- Pressed against a chair's upright ram, it stops the seat from turning.
- Datum: the ram's axis, at the height of the window's centre.
- Ram: 26.8 mm, hard-chromed, vertical.
- Window in the iron head, leading straight to the ram: 12 mm wide and 14 mm high, with round ends.
- Behind it a steel eccentric, 16 mm in diameter and 14 mm wide, on a horizontal shaft. Locked, its centre is 26.76 mm from the ram's axis and level with the window's centre. Released, it draws back by up to 1.1 mm and sinks 0.5 mm.
- The part must stay in place without any fixing, and go in from the front before the shaft.
- Force: 9 kN when locked, 30,000 times. Dust, a little grease.
- 4,000 a year.

Ram and eccentric leave 26.76 - 13.4 - 8 = 5.36 mm between them, and that is the pad's thickness on its centre line. Flat faces would touch both cylinders on a line only, and 9 kN would crush them. So both faces are hollow.

The back is sunk 1.2 mm to the eccentric's radius, a bed 8.4 mm high and up to 11.8 mm wide, or 94 mm² between the round ends: 9,000 / 94 = 96 MPa. Phosphor bronze bears that, at about 300 MPa yield, and wears in place of the chromed ram. The front wraps the ram with horns 1 mm deep. The two hollows cross at right angles, so the pad can neither turn nor drop out.

Outside it is 11.8 × 13.2 mm with round ends, to suit a milled window. The 0.2 mm of side play lets it slide, and the 0.8 mm in height lets it follow the eccentric. It is milled from flat bar and tumbled.

The part in CadQuery (millimetres):

```python
"""Brake pad. Its back at z = 0; hollowed to the eccentric behind and to the ram in front."""

from math import cos, radians
import cadquery as cq

RAM_Y = -10
RAM_D = 26.8
SHAFT_Y = -38
CAM_D = 16
THROW = 1.75
CAM_LOCKED = -45
PAD_W = 11.8
PAD_H = 13.2
PAD_HORN = 1
PAD_HOLLOW = 1.2
PAD_Y = SHAFT_Y + THROW * cos(radians(CAM_LOCKED)) + CAM_D / 2 - PAD_HOLLOW
PAD_T = RAM_Y - RAM_D / 2 - PAD_Y

cam = (
    cq.Workplane("YZ")
    .center(0, PAD_HOLLOW - CAM_D / 2)
    .circle(CAM_D / 2)
    .extrude(PAD_W, both=True)
)
ram = (
    cq.Workplane("XZ")
    .center(0, PAD_T + RAM_D / 2)
    .circle(RAM_D / 2)
    .extrude(PAD_H, both=True)
)

pad = (
    cq.Workplane("XY")
    .slot2D(PAD_H, PAD_W, 90)
    .extrude(PAD_T + PAD_HORN)
    .cut(cam)
    .cut(ram)
)

result = pad
```
